A tipping cargo bed turns through 40° on two pivots, and each needs a housing for its bushes. The housing passes crosswise through a steel box tube 40 mm wide and 60 mm high, at mid-height, and becomes part of it.

Each end takes a flanged bronze bush of 16 mm bore and 18 mm outside diameter, 17 mm long overall, with a flange 24 mm across and 1 mm thick. Two fixed cheeks stand 50 mm apart on either side, and the joint must turn freely between them. The radial load reaches 2 kN in mud and rain. Yearly need: 6,000.

Between the cheeks there are 50 mm. Two bush flanges take 2 mm and I leave 1 mm of play, so the sleeve is 47 mm long. It stands 3.5 mm out of the box tube on each side, which gives the weld a corner to run in.

The outside diameter is 25 mm: it backs the 24 mm flanges fully, leaves a 3.5 mm wall round the 18 mm bore, and keeps 17.5 mm of the box tube above and below. The two bushes share 2,000 N over 2 x 16 x 17 mm, or 3.7 MPa, which is light for bronze.

Thick S235 tube is sawn to length and welded in. Welding pulls the bores out of line, so both sleeves of a bed are drilled and reamed together afterwards. The bores are masked when the bed is painted.

The part in CadQuery (millimetres):

```python
"""Pivot sleeve."""

import cadquery as cq

BUSH_D = 18
SLEEVE_D = 25
SLEEVE_L = 47

result = (
    cq.Workplane("XY")
    .circle(SLEEVE_D / 2)
    .circle(BUSH_D / 2)
    .extrude(SLEEVE_L / 2, both=True)
)
```
